**Support between a transformer coil and its clamp**

- Four of these carry each end of each coil. They stand on the steel clamps' flanges and keep the windings tight.
- Datum: the coil's axis, and the flange's face at z 0. The coil's end lies at z 44.
- The inner winding starts at a radius of 103 mm and the outer one ends at 189 mm. Both must be supported.
- Each block points outward, at 33° to the line across the core. The flange is flat from 112 to 152 mm along that line.
- Lead bars 60 mm wide leave the coil along that same line and must stay clear.
- Eight tie rods at 6 kN each press three coils: 4 kN a block.
- The outer winding is at 10 kV, the clamp earthed.
- In mineral oil, at up to 105 °C, it must hardly shrink.
- 14,400 a year.

At 14,400 a year the best shape is one that needs only a saw. The block is a plain cuboid, 86 x 40 x 44 mm, without holes or steps.

Densified wood suits it: it insulates, soaks up oil without harm and is much stiffer under pressure than ordinary timber, so the windings stay tight.

The length is 189 - 103 = 86 mm, so one block reaches under both windings and neither can slide endwise past the other. The height fills the 44 mm between flange and coil, and keeps both windings at least that far from the clamp.

The 40 mm width gives enough bearing while staying clear of the leads. Set at 33°, the block's nearest corner is 39 mm from the line of the lead bars, whose edges are at 30. The flange's flat supports about 1,900 mm² of it, so the mean pressure there is 4,000/1,900 = 2.1 MPa. It isn't even, since the block's inner end, under the inner winding, overhangs the flat. The block's middle is 146 x cos 33° = 122 mm out along the line across the core, only 10.4 mm past the flat's inner edge. The load so bears on the first 3 x 10.4 = 31 mm of the flat, 48 mm wide, and peaks at that edge at 2 x 4,000/(31 x 48) = 5.4 MPa. Densified wood bears over ten times that.

The part in FreeCAD (millimetres):

```python
"""Coil block. The origin is the middle of its underside, on the flange's face and 146 mm from the coil's axis; +x points outward."""

import FreeCAD as App
import Part
from FreeCAD import Vector

rail_height = 60
pan_t = 4
floor_z = rail_height + pan_t
window_height = 560
core_steps = ((190, 62), (175, 96), (155, 126), (130, 152), (100, 172), (60, 190))  # strip width, stack
core_size = core_steps[0][0]
foot_t = 12
foot_pad_t = 4
foot_z = floor_z + 5  # the core's feet hang 5 mm clear of the tank's floor
lower_yoke_z = foot_z + foot_t + foot_pad_t + core_size / 2
upper_yoke_z = lower_yoke_z + core_size + window_height
clamp_height = 170
lower_clamp_z = foot_z + foot_t + clamp_height / 2
upper_clamp_z = upper_yoke_z + lower_yoke_z - lower_clamp_z
lower_shelf = lower_clamp_z + clamp_height / 2
upper_shelf = upper_clamp_z - clamp_height / 2
coil_height = 520
coil_z = (lower_shelf + upper_shelf - coil_height) / 2
lv_inner_r = 103
hv_outer_r = 189
block_width = 40
length = hv_outer_r - lv_inner_r
width = block_width
height = coil_z - lower_shelf

result = Part.makeBox(length, width, height, Vector(-length / 2, -width / 2, 0))
Part.show(result)
```
